Fingers must be kept out of a lift's belt drive, which hangs under a steel bed in the flank of a greenhouse robot (60 a year). Taking the lift screw's axis and the bed's underside as datum, the drive holds a 36 mm pulley from 53 to 33 mm down, a belt running off toward -x, and a 56 mm brake from 21 to 5 mm down; the guard goes in from the +x flank through a frame notch 106 mm wide whose floor is 63 mm down, and meets the open mouth of the motor's steel housing at x = -83, whose underside is 58 mm down. It is held by two M4 screws in the bed's edge at x = 58, y = ±12, 4 mm above the datum, carries no load but a knock, and must let cables in from the -y side between x = -47 and -21, about 7 mm down.

A trough open at the top and at the motor end can slide in under the bed after the belt has been fitted. Its shape has walls on three sides, a floor, a flange and a window, and it carries nothing, so it is printed in PA12 and painted. At 60 a year that needs no tool.

It is 96 mm wide, which leaves 5 mm on each side in the frame's notch. The floor's underside lies level with the motor housing's, 58 mm down, and the mouth stops 0.5 mm short of it. Walls and floor are 2 mm thick.

The outer end is 3 mm thick and continues upward as a flange, 45 mm wide, that laps the bed's edge. Its two 5 mm holes give the M4 screws some play. In the -y wall a closed window 32 mm wide, from 11 to 5 mm down, takes the cables. A notch open at the top would be only 10 mm deep, but with the 1 mm gap under the bed it would leave a slot 11 mm high. A finger can enter that, and the belt runs about 40 mm from it, where ISO 13857 asks for 100 mm. So 4 mm of wall is left standing above the window: a slot 6 mm high needs only 10 mm, and the cables are threaded through.

CAD program (CadQuery, mm):

```python
"""Belt guard. A trough that slides in under the bed from the flank, round belt and brake; x and y from the lift screw's axis, z from the ground, with the bed's underside at 440."""

import cadquery as cq

DECK_Z, DECK_T = 470, 3
TUBE = 25
TUBE_Y = (-415, -328, -120, 150, 280)
TUBE_Z = DECK_Z - DECK_T - TUBE
BED_T = 8
FOOT_X = 58
BELT_CENTRES = 125
LIFT_MOTOR_Z = 382
HANGER_HALF = 42
GUARD_HALF = 22.5
GUARD_SCREW_Y = 12
BED_Z = TUBE_Z - 2
FOOT_Z = BED_Z + BED_T
LIFT_LANE = BED_Z - 7  # the lift's leads come in at this height
COVER = 2
CLEAR = {2: 2.4, 2.5: 2.9, 3: 3.4, 4: 4.5, 5: 5.5, 6: 6.6, 8: 9}
FAR = 1200  # a length that passes right through


def block(x0, x1, y0, y1, z0, z1):
    return cq.Workplane(origin=(x0, y0, z0)).box(x1 - x0, y1 - y0, z1 - z0, centered=False)


BED_HALF = (TUBE_Y[4] - TUBE_Y[3] - TUBE) / 2

mouth, half = HANGER_HALF - BELT_CENTRES + 0.5, BED_HALF - 4.5

# window for the leads; 6 high, so that no finger reaches the belt
window = block(-50, -18, -FAR, 0, LIFT_LANE - 4, LIFT_LANE + 2).edges("|Y").fillet(2)

screws = (
    cq.Workplane("YZ", origin=(FOOT_X, 0, 0))
    .pushPoints([(y, BED_Z + BED_T / 2) for y in (-GUARD_SCREW_Y, GUARD_SCREW_Y)])
    .circle((CLEAR[4] + 0.5) / 2)
    .extrude(FAR)
)

result = (
    block(mouth, FOOT_X + 3, -half, half, LIFT_MOTOR_Z, BED_Z - 1)
    .cut(block(mouth, FOOT_X, COVER - half, half - COVER, LIFT_MOTOR_Z + COVER, BED_Z))
    .union(block(FOOT_X, FOOT_X + 3, -GUARD_HALF, GUARD_HALF, BED_Z - 2, FOOT_Z + 3))
    .cut(window)
    .cut(screws)
)
```
